Four of these carry a toy shopping cart on hard floors and thin rugs, so 240,000 are needed a year; each bears up to 30 N, turns freely and must stay on under a 90 N pull. Measured outward from the bearing face on the cart's leg, the axle, 45 mm above the floor, is a whole 12 mm journal up to 11 mm, then two springy prongs whose barbs, 13.6 mm across, catch at 21.5 mm, and it ends at 28 mm. The leg's smooth side lies 1 mm behind the bearing face, tilted 1.5°, and at both front corners of the cart a stud end stands 2 mm proud of the bearing face, 32 mm from the axle; gaps that a finger can reach must be under 5 mm or over 12 mm, and nothing may stand out beyond 40 mm.

Axle height makes the wheel 90 mm across. A solid one would be heavy and slow to cool, so it is a 2 mm polypropylene cup, 26 mm wide, with an open back and a dished face.

The hub is 21.1 mm long, which leaves 0.4 mm of end play before the barbs. It stands 1.5 mm behind the rim and touches the bearing first, so the rim runs about 2.7 mm from the leg. Eight ribs join hub and rim. They end 14 mm inside the back, which leaves a finger room beside the leg and the stud end. With a 20.5 mm hub and a 12.3 mm bore, the rim could be pulled out and rocked to more than 5 mm from the leg: 2.5 mm off the bearing face, 1 mm back to the leg, 1.2 mm for its tilt and about 1 mm of rock make 5.7 mm, which can trap a finger. So the hub reaches 0.6 mm further into the recess at its outer end, and the bore is 12.15 mm. With 0.4 mm of end play and about 0.6 mm of rock, the gap is at most 1.9 + 1 + 1.2 + 0.6 = 4.7 mm. That leaves the journal only 0.15 mm of clearance, most of which the spread of moulded sizes can use up, so the tightest wheels and axles of the first mouldings must be tried for free turning, and the loosest for the gap, which has only 0.3 mm to spare.

The bore is 12.15 mm and parallel. The plastic enters through a disc in the hub, which drilling the bore removes, so the tread has no gate mark. A recess 6.4 mm deep surrounds the axle's tip.

CAD program (FreeCAD, mm):

```python
"""Wheel, Z outward from the back of its rim, which runs 1.5 to 1.9 mm beyond the bearing face."""

import math

import FreeCAD as App
import Part
from FreeCAD import Vector

WALL = 2
RIB = 1.4
WHEEL_R = 45
WHEEL_W = 26
SHOULDER_R = 6
DISH_R, DISH_DEEP, CROWN_DEEP, WELL_R, WELL_DEEP = 33, 3.5, 1.5, 10, 6.4
PETALS, PETAL_TURN, PETAL_R, PETAL_DEEP, SPOKE = 5, 17, 24, 0.8, (11, 2.6)
WHEEL_RIBS, RIB_BACK = 8, 14  # the ribs stay a finger's width from the leg and from the stud end behind a front wheel
JOURNAL_D = 12
HUB_BACK = 1.5
HUB_PLAY = 0.15  # with 0.4 mm of end play, this keeps the rocked rim less than 5 mm from the leg


def outline(corners):
    """A polygon from (x, z) or (x, z, corner radius), anticlockwise."""
    points = [Vector(c[0], 0, c[1]) for c in corners]
    bends = []
    for i, (point, corner) in enumerate(zip(points, corners)):
        if len(corner) > 2:
            radius = corner[2]
            back = (points[i - 1] - point).normalize()
            ahead = (points[(i + 1) % len(points)] - point).normalize()
            half = back.getAngle(ahead) / 2
            reach = radius / math.tan(half)
            crest = point + (back + ahead).normalize() * (radius / math.sin(half) - radius)
            bends.append((point + back * reach, crest, point + ahead * reach))
        else:
            bends.append((point,))
    edges = []
    for before, bend in zip(bends[-1:] + bends, bends):
        edges.append(Part.LineSegment(before[-1], bend[0]).toShape())
        if len(bend) > 1:
            edges.append(Part.Arc(*bend).toShape())
    return Part.Face(Part.Wire(edges))


def turned(profile):
    """A body of revolution from corners (x, z)."""
    return outline(profile).revolve(Vector(0, 0, 0), Vector(0, 0, 1), 360)


def around(shape, start, count):
    """Copies of a shape, evenly spaced about Z from a start angle."""
    return [shape.rotated(Vector(0, 0, 0), Vector(0, 0, 1), start + 360 * i / count) for i in range(count)]


def bar(x, z, length, width, height, taper):
    """A bar along X from (x, z), its sides drawn in by the taper over its height, which may run down."""
    wide = width / 2
    slim = wide - abs(height) * math.tan(math.radians(taper))
    section = Part.makePolygon([Vector(x, -wide, z), Vector(x, wide, z), Vector(x, slim, z + height),
                                Vector(x, -slim, z + height), Vector(x, -wide, z)])
    return Part.Face(section).extrude(Vector(length, 0, 0))


def slot(z, length, width, height, taper):
    """A tapered bar along X with round ends, centred on the Z axis."""
    r, straight = width / 2, length - width
    top = r - height * math.tan(math.radians(taper))
    end = Part.makeCone(r, top, height, Vector(0, 0, z), Vector(0, 0, 1), 180)
    end = end.rotated(Vector(0, 0, 0), Vector(0, 0, 1), -90).translated(Vector(straight / 2, 0, 0))
    other = end.rotated(Vector(0, 0, 0), Vector(0, 0, 1), 180)
    return bar(-straight / 2, z, straight, width, height, taper).fuse([end, other])


def wheel_body(inset=0):
    """The wheel as a solid, Z from its open back to its face: tread, shoulder, dish, and a well for the axle's tip."""
    face, r, dish, well = WHEEL_W - inset, WHEEL_R - inset, DISH_R + 0.7 * inset, WELL_R + inset
    return turned([(0, 0), (r, 0), (r - 0.5, face, SHOULDER_R - inset), (dish, face, 3 - inset), (dish - 2, face - DISH_DEEP, 1 + inset),
                   (well + 0.3, face - CROWN_DEEP, 1 + inset / 2), (well, face - WELL_DEEP), (0, face - WELL_DEEP)])


def hub_bore():
    """The parallel bearing bore, with a lead-in for the barbs."""
    r, long = (JOURNAL_D + HUB_PLAY) / 2, WHEEL_W - WELL_DEEP
    return turned([(0, -HUB_BACK), (r + 0.6, -HUB_BACK), (r, 1 - HUB_BACK), (r, long), (0, long)])


hub, hub_long = (JOURNAL_D + HUB_PLAY) / 2 + WALL, WHEEL_W - WELL_DEEP - WALL / 2
rib = bar(hub - 1, WHEEL_W, WHEEL_R - hub + 1, RIB, RIB_BACK - WHEEL_W, 0.6)
ribs = Part.makeCompound(around(rib, 0, WHEEL_RIBS)).common(wheel_body(WALL / 2))
wheel = (
    wheel_body()
    .cut(wheel_body(WALL))
    .fuse(turned([(0, -HUB_BACK), (hub, -HUB_BACK), (hub + 0.3, hub_long), (0, hub_long)]))
    .fuse(ribs)
    .cut(hub_bore())
    .removeSplitter()
)

# Shallow petals in the dish, with a slim spoke between each two
middle, level = (DISH_R + WELL_R) / 2 + 0.5, WHEEL_W - (DISH_DEEP + CROWN_DEEP) / 2
petal = Part.makeSphere(PETAL_R, Vector(middle, 0, level + PETAL_R - PETAL_DEEP), Vector(0, -1, 0))
petals = around(petal, PETAL_TURN, PETALS)
spoke = slot(level - 0.9, *SPOKE, 1.9, 10).translated(Vector(middle - 2, 0, 0))
spokes = around(spoke, PETAL_TURN + 180 / PETALS, PETALS)

result = wheel.cut(petals).fuse(spokes).removeSplitter()
Part.show(result)
```
